In a fifth wheel's lock, this part slides lengthwise behind the tail of a swinging jaw and keeps it shut on the kingpin. Datum is the kingpin's centre. The part runs in a channel 31 mm high between guide faces 9.75 and 51.25 mm to the left; the right-hand guide ends 107 mm ahead. The shut jaw's tail face slants 1:8, from 40.5 mm left at 58 mm ahead to 48.2 mm at 120 mm, and presses to the right with up to 67 kN. An air cylinder's M12 rod, with 20 mm of thread, meets the part 200 mm ahead, 30 mm to the left and at half the channel's height, and draws it 65 mm forward; a spring returns it. Grease, grit and rain get in. Thirty a year.

The part must block 67 kN, yet slide freely and take up wear. It is sawn from 40 x 30 mm bar in 42CrMo4, 120 mm long. That leaves 1 mm of play in height and 1.5 mm in width.

The last 55 mm of one side is milled to the jaw's 1:8. The thrust then tries to push the bar out with 67/8 = 8.4 kN, while friction of 0.1 on its two sides holds 13 kN, so it locks itself. As the faces wear, the spring drives the wedge further in.

About 36 mm of the tail lies against the 30 mm thick bar, which would make some 62 MPa if it bore evenly. But the right-hand guide backs only about 9 mm of that, and the bar tips until the thrust lies there: 67 000/(9 x 30) = some 250 MPa. Quenched and tempered 42CrMo4 yields at about 650 MPa, so the bar holds. The nose is induction hardened against wear, and the bar is blackened by phosphating, which holds grease.

The other end is tapped M12, 24 mm deep, so the rod's 20 mm of thread goes in fully.

The part in FreeCAD (millimetres):

```python
"""Lock bar.

The origin is in the middle of the tapped end, 200 mm ahead of the kingpin and 30 mm to its left.
X points left, Y down, Z to the rear. BAR_X, BAR_Y and GUIDE_Y are measured from the kingpin, left and rearward.
"""

import FreeCAD as App
import Part
from FreeCAD import Vector

JAW_T = 30
BAR_W = 40
BAR_Y = (-200, -80)
BAR_TAPER = 1 / 8
GUIDE_Y = (-250, -135)
BAR_X = 30


def wedge_x(y):
    """The slanted face of the shut lock bar."""
    return BAR_X + BAR_W / 2 - (y - GUIDE_Y[1]) * BAR_TAPER


half, length = BAR_W / 2, BAR_Y[1] - BAR_Y[0]
wedge = [(half, GUIDE_Y[1] - BAR_Y[0]), (wedge_x(BAR_Y[1]) - BAR_X, length)]
outline = [(-half, 0), (half, 0), *wedge, (-half, length), (-half, 0)]
face = Part.Face(Part.makePolygon([Vector(x, JAW_T / 2, z) for x, z in outline]))
part = face.extrude(Vector(0, -JAW_T, 0))
for d, depth in [(12, 24), (10.2, 30.3)]:
    part = part.cut(Part.makeCylinder(d / 2, depth))

result = part
Part.show(result)
```
